Each gripper jaw rides on a rail carriage and is driven by a shared pinion; this part joins carriage, drive and finger. From the centre of the carriage's top, +x opening the jaw, the carriage is 20 mm wide with M3 threads 3 mm deep at (±5, ±7.5). The 12-tooth pinion, module 2 with a profile shift of 0.3, turns about a vertical axis at y = 0, x = -60.5 with the jaw open and -15.5 closed, its teeth from z = -16.3 to -10.5; a fixed surface lies at z = -16, guides at y = ±20.4 rise from it to z = -10, a fixed stop meets the open jaw at x = 15, within y = ±11 and up to z = 1, and the opposite jaw's drive passes on the +y side below z = -10. The finger slides on outward over a dovetail groove 25.4 mm at the neck, 30.4 mm inside and 4.2 mm high, closed at x = -12, with locking screws at (11, ±18); it presses with 54 N up to 57 mm high, and 200 are needed yearly.

Making rack and slider one piece removes a joint from the drive. It is printed solid in PLA with the dovetail on the bed, so the tooth profile lies in the layers. Supports carry the roof's edges, 4 mm above the bed, and the free 55 mm of the rack, 19 mm above it.

The rack is 85 mm long, enough to stay in mesh through the 45 mm stroke. Its last gap clears the pinion's next tooth when the jaw is open. A tooth is 4.5 mm high and 4.6 mm thick at the root. With 54 N at its tip it sees 54 × 4.5 / (5.5 × 4.6² / 6) = 13 MPa. All 0.4 mm of backlash is taken off the rack.

Skirts straddle the carriage. The one on the +y side stops at z = -7.5, so the other jaw's rack passes beneath with 2.5 mm to spare.

The carriage screws sink into the dovetail and grip 5.5 mm, so an M3 × 8 enters the shallow threads by 2.5 mm. The dovetail ends at x = -12, where the grip presses the finger's closed end against it. Two inserts take the locking screws.

CAD program (FreeCAD, mm):

```python
"""Slider. The origin lies on the carriage, and +x is outward."""

import math
import FreeCAD as App
import Part
from FreeCAD import Vector

FIT = 0.2  # play of the carriage between the skirts
M3_CLEAR, M3_SINK_D = 3.4, 6
INSERT_D = 4
INSERT_HOLE = 7.5
OPENING = 90
CARRIAGE_W = 20
CARRIAGE_HOLES = [(x, y) for x in (-5, 5) for y in (-7.5, 7.5)]
MODULE = 2
TEETH = 12
SHIFT = 0.3
PRESSURE_ANGLE = 20
BACKLASH = 0.4  # all of it comes off the racks' teeth; the flanks would let a rack stand 0.55 nearer the pinion, but the tips touch within 0.5
RACK_L, RACK_W, RACK_GAPS = 85, 5.5, 12  # each rack is one with its slider, and ends in a gap that clears the pinion's next tooth at the open stop
RACK_DROP = 10  # the rack's top below the carriage's top
SLIDER_L, SLIDER_W, SLIDER_ROOF, SLIDER_SKIRT, SLIDER_R, SLIDER_GRIP = 30, 40, 5, 7.5, 2, 5.5
DOVETAIL, DOVETAIL_LAND, DOVETAIL_STOP = (25, 30, 4), 0.8, 3  # neck, width, height
LOCK_X, LOCK_Y = 11, 18
LOCK_BOSS_D, LOCK_BOSS_H = 7.4, 9  # boss that closes the wall round each insert
FINGER_PROUD = 0.5  # the soft faces meet before the sliders do
PINION_R = MODULE * TEETH / 2
RACK_PITCH = math.pi * MODULE
JAW_X = (OPENING + SLIDER_L) / 2 + FINGER_PROUD


def pins(places, d, depth):
    """Cylinders that go down from the places."""
    return [Part.makeCylinder(d / 2, depth, p - Vector(0, 0, depth)) for p in places]


def screw_holes(heads, clear, grip, sink_d, sink):
    """Holes for screws below the faces that the heads bear on, counterbores above them."""
    return pins(heads, clear, grip) + pins([h + Vector(0, 0, sink) for h in heads], sink_d, sink)


def dovetail(x, z, size):
    """Section of a dovetail that stands at height z, across the x axis."""
    neck, wide, high = size
    half = [(neck / 2, 0), (wide / 2, high - DOVETAIL_LAND), (wide / 2, high)]
    points = [Vector(x, y, z + h) for y, h in half + [(-y, h) for y, h in reversed(half)]]
    return Part.Face(Part.makePolygon(points + points[:1]))


LOCK_INSERTS = [Vector(LOCK_X, y, SLIDER_ROOF) for y in (-LOCK_Y, LOCK_Y)]
RACK_TIP_Y = MODULE * (1 - SHIFT) - PINION_R
RACK_GAP_X = [(k - 1.5) * RACK_PITCH - JAW_X for k in range(RACK_GAPS)]

slider = Part.makeBox(SLIDER_L, SLIDER_W, SLIDER_ROOF + RACK_DROP, Vector(-SLIDER_L / 2, -SLIDER_W / 2, -RACK_DROP))
slider = slider.makeFillet(SLIDER_R, [e for e in slider.Edges if e.BoundBox.ZLength > 1])
tail = dovetail(SLIDER_L / 2, SLIDER_ROOF, DOVETAIL).extrude(Vector(DOVETAIL_STOP - SLIDER_L, 0, 0))
slider = slider.multiFuse(pins(LOCK_INSERTS, LOCK_BOSS_D, LOCK_BOSS_H) + [tail]).removeSplitter()

channel_w = CARRIAGE_W + FIT
slider = slider.cut(Part.makeBox(SLIDER_L, channel_w, RACK_DROP, Vector(-SLIDER_L / 2, -channel_w / 2, -RACK_DROP)))
# the other jaw's rack passes here
slider = slider.cut(Part.makeBox(SLIDER_L, SLIDER_W, RACK_DROP, Vector(-SLIDER_L / 2, 0, -SLIDER_SKIRT - RACK_DROP)))

rack = Part.makeBox(
    RACK_L, SLIDER_W / 2 + RACK_TIP_Y, RACK_W, Vector(SLIDER_L / 2 - RACK_L, -SLIDER_W / 2, -RACK_DROP - RACK_W)
)
rack = rack.makeFillet(
    SLIDER_R, [e for e in rack.Edges if e.BoundBox.ZLength > 1 and e.CenterOfMass.y < -SLIDER_W / 2 + 0.01]
)
slope = math.tan(math.radians(PRESSURE_ANGLE))
mouth = RACK_PITCH / 2 + BACKLASH + 2 * MODULE * slope
gap_depth = 2.25 * MODULE
root = mouth - 2 * gap_depth * slope
gaps = []
for x in RACK_GAP_X:
    points = [
        Vector(x - mouth / 2, RACK_TIP_Y, -RACK_DROP),
        Vector(x - root / 2, RACK_TIP_Y - gap_depth, -RACK_DROP),
        Vector(x + root / 2, RACK_TIP_Y - gap_depth, -RACK_DROP),
        Vector(x + mouth / 2, RACK_TIP_Y, -RACK_DROP),
    ]
    gaps.append(Part.Face(Part.makePolygon(points + points[:1])).extrude(Vector(0, 0, -RACK_W)))
rack = rack.cut(gaps)
slider = slider.fuse(rack).removeSplitter()

heads = [Vector(x, y, SLIDER_GRIP) for x, y in CARRIAGE_HOLES]
slider = slider.cut(screw_holes(heads, M3_CLEAR, SLIDER_GRIP, M3_SINK_D, DOVETAIL[2]))
slider = slider.cut(pins(LOCK_INSERTS, INSERT_D, INSERT_HOLE))

result = slider.removeSplitter()
Part.show(result)
```
